This piece ties three things together at the rear of a shelf-lifting vehicle: the chassis floor, the deck under the lift, and the 20 mm pin on which the running gear rocks. From the floor midway between the drive wheels (X forward, Z up), the chassis seat lies at Z 34, with M8 threads at X -159 and -84, Y ±32, and 6 mm dowels at the same X on the centreline. The deck's underside is at Z 132, with holes for M8 at X -104, Y ±30. The pin lies across X -180, Z 58, and is locked by a set screw from below; bush flanges rock beside the block at Y ±46. A camera cone's collar ends at X -65, and the rocking frame closes behind X -208. The pin pushes up with as much as 5.1 kN, the deck down with up to 5.6 kN. 15,000 a year.

Every feature that carries load can be drawn in one side view, so I saw the block from a 6061-T6 extrusion. Only sole, head and both sides are then faced, the screw and dowel holes made, and the pin's bore reamed. The width of 91.6 mm leaves 0.2 mm to each bush flange.

Pin and deck push 76 mm apart, which tries to tip the block forward. A heel from Z 34 to 76 surrounds the pin, with 8 mm above the bore and 14 below. Two long bolts pass down through it. About the toe at X -74 they must hold (5.1 × 106 - 5.6 × 30) / 85 = 4.4 kN, or 2.2 kN each, well within an M8.

The 36 mm column rises in front of the heel. Its head reaches forward under the deck's screws, whose threads are 21 mm deep. The deck's push, 26 mm off the column's middle, bends it to about 7 MPa. The toe is only 12 mm thick and ends 9 mm short of the collar.

The part in CadQuery (millimetres):

```python
"""Pivot block."""

import cadquery as cq


def pair(x, y):
    return [(x, y), (x, -y)]


PITCH = 1.25
CLEAR = 9
PAD = 34
DECK_BOLT_X = 104
HEAD_BOLT_Y = 30
PIVOT_X = -180
PIVOT_Z = 58
PIVOT_D = 20
BLOCK_HALF, BLOCK_COLUMN, BLOCK_FOOT, BLOCK_SOLE, BLOCK_HEEL = 45.8, (-148, -112), (-198, -74), 12, 76
DECK_UNDER = 132
DECK_BOLTS = pair(-DECK_BOLT_X, HEAD_BOLT_Y)
BLOCK_DOWELS = [(BLOCK_COLUMN[0] - 11, 0), (BLOCK_FOOT[1] - 10, 0)]
BLOCK_BOLTS = [p for x, _ in BLOCK_DOWELS for p in pair(x, 32)]


def drilled(at, d, bottom, top):
    """Upright round cutters of diameter d between two levels."""
    return cq.Workplane("XY", origin=(0, 0, bottom)).pushPoints(at).circle(d / 2).extrude(top - bottom)


def block_section():
    """The pivot block's extruded section: a foot on the chassis with a thick heel for the pin, a column, and a head under the lift deck.

    A corner's third number rounds it."""
    (heel, toe), (back, front), nose, foot = BLOCK_FOOT, BLOCK_COLUMN, 11 - DECK_BOLT_X, PAD + BLOCK_SOLE
    return [(heel, PAD), (toe, PAD), (toe, foot, 2), (front, foot, 10), (front, DECK_UNDER - 42, 10), (nose, DECK_UNDER - 24, 6),
            (nose, DECK_UNDER), (back, DECK_UNDER), (back, BLOCK_HEEL, 4), (heel, BLOCK_HEEL, 10)]


corners = block_section()
pivot = cq.Workplane("XZ").polyline([c[:2] for c in corners]).close().extrude(BLOCK_HALF, both=True)
for x, z, r in (c for c in corners if len(c) > 2):
    pivot = pivot.edges(cq.selectors.NearestToPointSelector((x, 0, z))).fillet(r)

# pivot pin bore
pivot = pivot.cut(cq.Workplane("XZ").center(PIVOT_X, PIVOT_Z).circle(PIVOT_D / 2).extrude(BLOCK_HALF, both=True))

# tapped M8 holes in the head, with their tap drill run-out
pivot = pivot.cut(drilled(DECK_BOLTS, 8, DECK_UNDER - 21, DECK_UNDER))
pivot = pivot.cut(drilled(DECK_BOLTS, 6.8, DECK_UNDER - 21 - 3 * PITCH, DECK_UNDER - 21))

# bolts, dowels and the pin's set screw, from the sole
pivot = pivot.cut(drilled(BLOCK_BOLTS, CLEAR, PAD, BLOCK_HEEL))
pivot = pivot.cut(drilled(BLOCK_DOWELS, 6.03, PAD, PAD + BLOCK_SOLE + 1))
pivot = pivot.cut(drilled([(PIVOT_X, 0)], 8, PAD, PIVOT_Z - 8))

result = pivot
```
